Technicians work on the roof deck of a simulator cab, and its rear side needs an edge, one to a machine. The deck is 3 mm steel sheet on bearers 60 mm high. Four of these end at this edge, 520 and 1,560 mm to each side of the middle, and need support from below. At the same four places 50 mm square guard-rail posts stand on the deck against the edge. Each may be pushed outward with 312 N, 1,113 mm above the deck. Rounded corner pieces take over 1,598 mm to each side of the middle. Tools must not roll off: ISO 14122-3 asks for a toe board at least 100 mm high. Everything here is welded into one deck on the bench.

Three jobs meet on one line: a ledge for the bearers, a closed edge for the sheet, and a toe board. An angle section does all three in one piece. No mill rolls a 170 × 100 × 4 angle, so it is folded from 4 mm S235 sheet, 3,196 mm long with square ends, where the rounded corners start. The program draws the fold sharp. In steel it has an inside radius of about 4 mm, which the bearers' ends, drawn square, would foul: their lower edges must be chamfered by 5 mm.

The lower leg points inward, 100 mm wide and 4 mm thick, and the bearers rest on it. The upright leg is 170 mm high. Of that, 4 mm of ledge, 60 of bearer and 3 of deck lie below the walking surface, which leaves 103 mm as toe board.

That height should also steady the posts. They are welded to the deck at the foot and to the upright leg above it. The push on the rail gives 312 N × 1.113 m = 347 N m, which becomes a couple of about 3.4 kN over 103 mm. The leg alone is too weak for that: spread over 50 + 2 × 103 = 256 mm of its length, the moment bends 4 mm of steel at about 510 N/mm², and S235 yields at 235. So a rib of 50 × 8 mm S235 flat bar stands behind each post, welded on edge to the leg's outer face along both sides. It starts 8 mm up, where the fold's outer radius ends, and reaches the leg's top edge. The rib carries the moment down to the bearer's end at about 104 N/mm².

The part in CadQuery (millimetres):

```python
"""Roof rear edge. The origin is the angle's outer lower corner at one end: x runs along the edge, with its middle at 1598, y points inward and z up."""

import cadquery as cq

CAB_HALF = 1850
SKIN = 2
ROOF_CORNER = 250
ROOF_EDGE = {"w": 100, "h": 170, "wall": 4}
ROOF_POSTS_Y = (520, 1560)  # guard-rail posts, to each side of the middle
POST_RIB = (8, 50)  # flat bar on edge behind each post: thickness, and reach outward
ROOF_HALF = CAB_HALF - SKIN

w, h, wall = (ROOF_EDGE[size] for size in ("w", "h", "wall"))
length = 2 * (ROOF_HALF - ROOF_CORNER)

bar = (
    cq.Workplane("YZ")
    .polyline([(0, 0), (w, 0), (w, wall), (wall, wall), (wall, h), (0, h)])
    .close()
    .extrude(length)
)

rib_foot = 2 * wall  # the fold's outer radius ends here
ribs = (
    cq.Workplane("XY", origin=(length / 2, -POST_RIB[1], rib_foot))
    .pushPoints([(s * y, 0) for y in ROOF_POSTS_Y for s in (-1, 1)])
    .box(*POST_RIB, h - rib_foot, centered=(True, False, False))
)

result = bar.union(ribs)
```
